Closing the cylinder of a pneumatic gripper and stopping its piston is the job of this part, of which 800 a year are needed. Heights run inward from its outer face, which lies 0.2 mm inside the housing's base. The housing offers an M37 × 0.75 thread, a seat at 4 mm and a 35 mm bore below that; the bore's mouth tapers from 35.9 mm to size at 5.3 mm, and from 6.5 mm the bore widens again towards the air inlet. Air enters the bore from 7.3 mm on. The piston makes its 10 mm stroke in an estimated 0.012 s and must stop with its 17 mm end face at 3.3 mm; around that face it has a dome 31.2 mm across and 4.7 mm high, then a 34.8 mm skirt whose top comes to 8.3 mm. At the stop, a spring of 191 N and the closing air, on the 849 mm² around the piston's 12 mm rod, press it against this part. The joint must hold 8 bar, be free of leaks from 5 to 80 °C and open for seal changes.

Air pushes with 0.8 × 962 = 770 N when the piston is driven away, and the piston at its stop with 0.8 × 849 + 191 = 870 N. Either is little for a 37 mm thread; the piston's repeated knock decides the material. The cover is turned from stainless 420 bar bought quenched and tempered, so it needs no hardening afterwards.

The web is 3.3 mm thick, which puts its inner face where the piston must stop. A 31.8 mm recess lets the dome in with 0.3 mm all round. The rim goes on to 7.3 mm, 1 mm short of the skirt, and leaves the air inlet open.

That rim is a 34.94 mm spigot that centres the cover in the bore. It carries a groove 33.4 mm across for a 1 mm O-ring, squeezed by 20 percent. Two 3 mm holes, 22 mm apart, take a pin wrench. They are 2.3 mm deep and leave 1 mm of web, so they don't break through.

The part in CadQuery (millimetres):

```python
"""Cover. Its outer face is at z = 0 and Z points outward, so the heights inward are negative here."""

import cadquery as cq

EDGE = 0.3  # broken edges and lead-ins
BORE_D = 35
COVER_D = 37
COVER_THREAD_L = 4
COVER_H = 7.3
COVER_WEB = 3.3
COVER_SPIGOT_D, COVER_RECESS_D = BORE_D - 0.06, 31.8
COVER_GLAND_D, COVER_GLAND_W, COVER_LAND = 33.4, 1.5, 0.6
WRENCH_D = 3
WRENCH_PITCH = 22
WRENCH_DEPTH = 2.3


thread, spigot, gland, recess = (d / 2 for d in (COVER_D, COVER_SPIGOT_D, COVER_GLAND_D, COVER_RECESS_D))
groove = COVER_LAND - COVER_H
cover = (
    cq.Workplane("XZ")
    .polyline([
        (0, 0), (0, -COVER_WEB), (recess, -COVER_WEB), (recess, -COVER_H),
        (spigot - EDGE, -COVER_H), (spigot, EDGE - COVER_H),
        (spigot, groove), (gland, groove), (gland, groove + COVER_GLAND_W), (spigot, groove + COVER_GLAND_W),
        (spigot, -COVER_THREAD_L), (thread - EDGE, -COVER_THREAD_L), (thread, EDGE - COVER_THREAD_L),
        (thread, -EDGE), (thread - EDGE, 0),
    ])
    .close()
    .revolve(360, (0, 0), (0, 1))
    .faces(">Z")
    .workplane(origin=(0, 0, 0))
    .polarArray(WRENCH_PITCH / 2, 0, 360, 2)
    .hole(WRENCH_D, WRENCH_DEPTH)
)

result = cover
```
